Rear wall of an incubator's inner box. Gas, wires, the fan's shaft and an access port pass through it. Positions are (x, z) in mm: x to the right of the middle seen from behind, z above the inside floor.

- Joins a wrap of 1 mm stainless, 492 × 667 outside, 20 inside corners, whose edge is 19 in front of this wall's inner face. Gas-tight.
- M10 stems: (±76, 110), (±80, 475), (28, 63).
- 5 mm gas tubes: (110, 183), (±25, 323), (−22, 105).
- 5 mm pins carrying a 2 kg air duct: (±160, 135), (±160, 535).
- Shaft seal for a 12 mm hole: (0, 583).
- 32 mm port tube: (195, 609).
- 4 mm rod: (−22, 63).
- A 0.5 kg fan motor sits on four studs, 60 square round the shaft, its centre 60 behind the wall.
- Foam begins 10.5 behind the inner face.
- Wet air at 10 to 50 °C; wiped with ethanol.
- 3,000 a year.

A flat plate would put the weld in the corner between wall and sides, where dirt collects and a cloth can't reach. This back is therefore a shallow dish, pressed from 1 mm stainless 304. Its edge meets the wrap 19 mm forward of the inner face, so the seam is a butt joint on plain wall that the torch reaches from outside.

The dish is 492 × 667 mm outside and 20 mm deep overall. That is no deeper than its 20 mm inside corner radius, which makes it a mild draw. Wall and sides meet in a 9 mm inside radius that wipes clean.

Sixteen holes are pierced, all in the flat area. Holes of exactly the diameters of the tubes, pins and rod would leave no clearance: a piece slightly over size won't go in. They are therefore 0.1 mm wider, 5.1 mm for gas tubes and pins and 4.1 mm for the rod, and the port tube's is 0.2 mm wider, 32.2 mm; the welds close the gaps. The five for M10 stems are 10.2 mm.

The motor's weight tips it with 5 N × 60 mm. Over the 60 mm between studs, that is 5 N of pull on the upper pair. Whether the thin wall hums with the fan is to be tested.

CAD program (FreeCAD, mm):

```python
"""Chamber back. The inside floor is at z = 165 and the wall's inner face at y = 37; the dish opens toward +y."""

import FreeCAD as App
import Part
from FreeCAD import Vector

T = 1
CH_W, CH_H, CH_R, CH_Z, CH_Y = 490, 665, 20, 497.5, 37
DISH_D = 20
PORT_X = 195
PORT_Z = 774
PORT_BORE = 30
DUCT_PIN_X = 160
DUCT_PIN_Z = (300, 700)
FAN_Z = 748
LAMP_X = 76
LAMP_Z = 275
LEVEL_Z = 228
POST_X = -22
POST_D = 4
LEVEL_LEAD_X = 28
GAS_Z = 316
VALVE_X = 110
SENSOR_Z = 520
BARB_D = 5
HOSE_SPAN = 32
BREATHER = (-22, 270)
SIDES = (-1, 1)


STEMS = [Vector(x, CH_Y, z) for x, z in ((-LAMP_X, LAMP_Z), (LAMP_X, LAMP_Z), (-80, 640), (80, 640), (LEVEL_LEAD_X, LEVEL_Z))]  # lamp holders, probes, the water sensor's lead
GAS_TUBES = [Vector(x, CH_Y, z) for x, z in ((VALVE_X, GAS_Z + HOSE_SPAN), (-25, SENSOR_Z - HOSE_SPAN), (25, SENSOR_Z - HOSE_SPAN), BREATHER)]
PORT, SHAFT = Vector(PORT_X, CH_Y, PORT_Z), Vector(0, CH_Y, FAN_Z)
DUCT_PINS = [Vector(s * DUCT_PIN_X, CH_Y, z) for s in SIDES for z in DUCT_PIN_Z]
# What is welded in has 0.1 of clearance, the port tube 0.2
BACK_HOLES = (STEMS, 10.2), (GAS_TUBES + DUCT_PINS, BARB_D + 0.1), ([SHAFT], 12), ([PORT], PORT_BORE + 2 * T + 0.2), ([Vector(POST_X, CH_Y, LEVEL_Z)], POST_D + 0.1)


def holes(places, d, depth=4):
    return [Part.makeCylinder(d / 2, depth, p, Vector(0, -1, 0)) for p in places]


def make_chamber_form(inset, depth):
    w, h = CH_W + 2 * (T - inset), CH_H + 2 * (T - inset)
    y = CH_Y - T + inset
    form = Part.makeBox(w, depth, h, Vector(-w / 2, y, CH_Z - h / 2))
    corners = [e for e in form.Edges if abs(e.CenterOfMass.y - (y + depth / 2)) < 1e-3]
    form = form.makeFillet(CH_R + T - inset, corners)
    rim = [e for e in form.Edges if abs(e.CenterOfMass.y - y) < 1e-3]
    return form.makeFillet(10 - inset, rim)


back = make_chamber_form(0, DISH_D).cut(make_chamber_form(T, DISH_D))
for places, d in BACK_HOLES:
    back = back.cut(holes(places, d))

result = back
Part.show(result)
```
